- A water manifold has to be held down inside a cabinet whose 3 mm steel floor must stay watertight. This part gives its screws something to hold in.
- Datum: y back from the cabinet's front face, height from the floor's top.
- The manifold's stand has a flat foot 4 mm thick, with slots for M6 screws at y = 135 and 235 mm, on one line.
- The foot may sit 10 to 20 mm above the floor.
- Load: half of a manifold that weighs about 40 kg filled, so 200 N, and the pull of its hoses.
- Water may stand on the floor.
- 120 a year, two to a cabinet.

A screw into a 3 mm floor has little thread and opens a leak. A bar welded on top solves both. I saw it from 40 x 12 mm flat bar in S235, which welds to the floor directly, and tap two M6 holes 100 mm apart.

With 12 mm of thickness, a screw 10 mm long passes the 4 mm foot, takes 6 mm of thread and still ends 6 mm above the floor. The holes can therefore be tapped right through, which is quicker than a blind thread. The bar is 150 mm long, so 25 mm remains beyond each hole for the welds to spread the hoses' pull. The load of 200 N decides nothing here.

The part in OpenSCAD (millimetres):

```openscad
// Header plinth.

$fn = 96;

PLINTH_W = 40;  // tapped bars on the floor, so that no bolt pierces it
PLINTH_T = 12;
levels = [135, 235];
thread = 6;
eps = 0.1;

module holes(d, at) {
    for (p = at)
        translate([p[0], p[1], -eps])
            cylinder(d = d, h = PLINTH_T + 2 * eps);
}

difference() {
    translate([-PLINTH_W / 2, levels[0] - 25, 0])
        cube([PLINTH_W, levels[1] - levels[0] + 50, PLINTH_T]);
    holes(thread, [for (y = levels) [0, y]]);
}
```
